- Closes the top of a powder gun lift over the upper belt pulley, against dust and hands.
- Datum: underside of the steel head plate, at the rear face of that plate's upturned flange.
- Head plate: 154 mm wide and 270 mm long, reaching forward from the datum.
- Fixing: two M6 threads in the flange, 56 mm to each side and 28 mm up. The column cover's 1.5 mm sheet lies outside the part, on the same screws.
- Pulley: 144 mm diameter, axis 128 mm ahead and 75 mm up, adjustable by 10 mm either way.
- The cover's top leaves an opening 162 mm wide for the part.
- No load but its own weight and an occasional knock.
- 200 a year, cleaned with compressed air.

With the belt fully tensioned, the pulley's rim reaches 75 + 10 + 72 = 157 mm. A cap 167 mm high in 1.5 mm sheet leaves 8.5 mm above it.

The cap is an upside-down tray, 274.5 mm long and 160 mm wide. That goes round the head plate with 1.5 mm to spare at the front and sides, and slips between the cover's edges with 1 mm each side. The skirts reach down over the head plate's edge, so dust has no straight way in.

DC01 folds sharply and welds cleanly. Folded and welded sheet needs no tool of its own, which a drawn or moulded hood would. But the tray as drawn, one laser blank with four folds, can't be finished on a press brake, because its side skirts are deeper than the top is wide. At the last side fold the opposite skirt's edge swings (165.5 - 157) / √2 = 6 mm past the punch's line, 228 mm up, into the ram or the punch holder, and a gooseneck punch doesn't clear that. Before it is made, the side skirts must become two flat plates of 274.5 x 167 mm, welded along three edges to a strip 157 mm wide, which is folded twice into the top and the front and rear skirts. In those folds the opposite skirt stays (271.5 - 165.5) / √2 = 75 mm clear of the punch's line. Two 6.6 mm holes in the rear skirt share the cover's screws, so cap and cover are fixed together.

The model, in build123d:

```python
"""Cap.

The origin is the middle of the tray at its lower edge, level with the head plate's underside. x runs to the rear, z is up,
and the datum at the rear face of the plate's flange lies at x = 135.75.
"""

from build123d import *

MAST_FRONT = -206
MAST_WIDTH = 160
MAST_TOP = 2870
SKIN_T = 1.5
COVER_BACK = 70
COVER_SCREW_Y, COVER_SCREW_RISE = 56, 28
CAP_TOP, CAP_BACK = 3037, COVER_BACK - SKIN_T
CLEARANCE = {3: 3.4, 4: 4.5, 5: 5.5, 6: 6.6, 8: 9, 10: 11, 12: 13.5}
SIDES = (-1, 1)
X = Vector(1, 0, 0)
Z = Vector(0, 0, 1)
CUT = Mode.SUBTRACT
STANDING = (Align.CENTER, Align.CENTER, Align.MIN)


def both(half):
    return (-half, half)


def facing(at, way):
    """A place whose z points along way."""
    return Location(Plane(origin=at, z_dir=way))


def block(x, y, z, mode=Mode.ADD):
    """A box between three pairs of limits."""
    with Locations((sum(x) / 2, sum(y) / 2, sum(z) / 2)):
        Box(abs(x[1] - x[0]), abs(y[1] - y[0]), abs(z[1] - z[0]), mode=mode)


def rounds(points, way, d, length, mode=Mode.ADD):
    """Cylinders that start at the points and run along way."""
    with Locations(*[facing(p, way) for p in points]):
        Cylinder(d / 2, length, align=STANDING, mode=mode)


def holes(points, way, d, depth):
    rounds(points, way, d, depth, CUT)


def run(section, plane, span, mode=Mode.ADD):
    """Extrudes a sketch between two distances from a plane."""
    extrude(plane.offset(min(span)) * section, amount=abs(span[1] - span[0]), dir=plane.z_dir, mode=mode)


def outline(points, radii=None):
    """A polygon; radii rounds the corners that it lists by their index."""
    with BuildSketch() as sketch:
        Polygon(*points, align=None)
        for index, radius in (radii or {}).items():
            fillet(sketch.vertices().sort_by_distance((*points[index], 0))[0], radius)
    return sketch.sketch


def folded(points, t, radius=None):
    """The section of a bent sheet: the points follow one face, the metal lies to their left, radius is the inside one."""
    radius = radius or t
    line = [Vector(*p) for p in points]
    ways = [(b - a).normalized() for a, b in zip(line, line[1:])]
    lefts = [Z.cross(w) for w in ways]
    other = [p + (a + b) * (t / (1 + a.dot(b))) for p, a, b in zip(line, lefts[:1] + lefts, lefts + lefts[-1:])]
    radii = {}
    for i in range(1, len(line) - 1):
        turns_left = ways[i - 1].cross(ways[i]).Z > 0
        radii[i] = radius + t * turns_left
        radii[2 * len(line) - 1 - i] = radius + t * (not turns_left)
    return outline([(p.X, p.Y) for p in line + other[::-1]], radii)


def tray(half_x, half_y, height, t):
    """A sheet with four skirts folded down; the skirts lap at the corners, which are welded."""
    bend, gap = 2 * t, 0.2
    run(folded([(half_y, 0), (half_y, height), (-half_y, height), (-half_y, 0)], t), Plane.YZ, both(half_x - bend))
    run(folded([(half_x, 0), (half_x, height), (-half_x, height), (-half_x, 0)], t), Plane.XZ, both(half_y - bend))
    for side in SIDES:
        block(both(half_x), (side * half_y, side * (half_y - t)), (0, height - bend))
        block((side * half_x, side * (half_x - t)), both(half_y - t - gap), (0, height - bend))


with BuildPart() as cap:
    half = (CAP_BACK - MAST_FRONT) / 2
    tray(half, MAST_WIDTH / 2, CAP_TOP - MAST_TOP, SKIN_T)
    holes([(half, side * COVER_SCREW_Y, COVER_SCREW_RISE) for side in SIDES], -X, CLEARANCE[6], SKIN_T)

result = cap.part
```
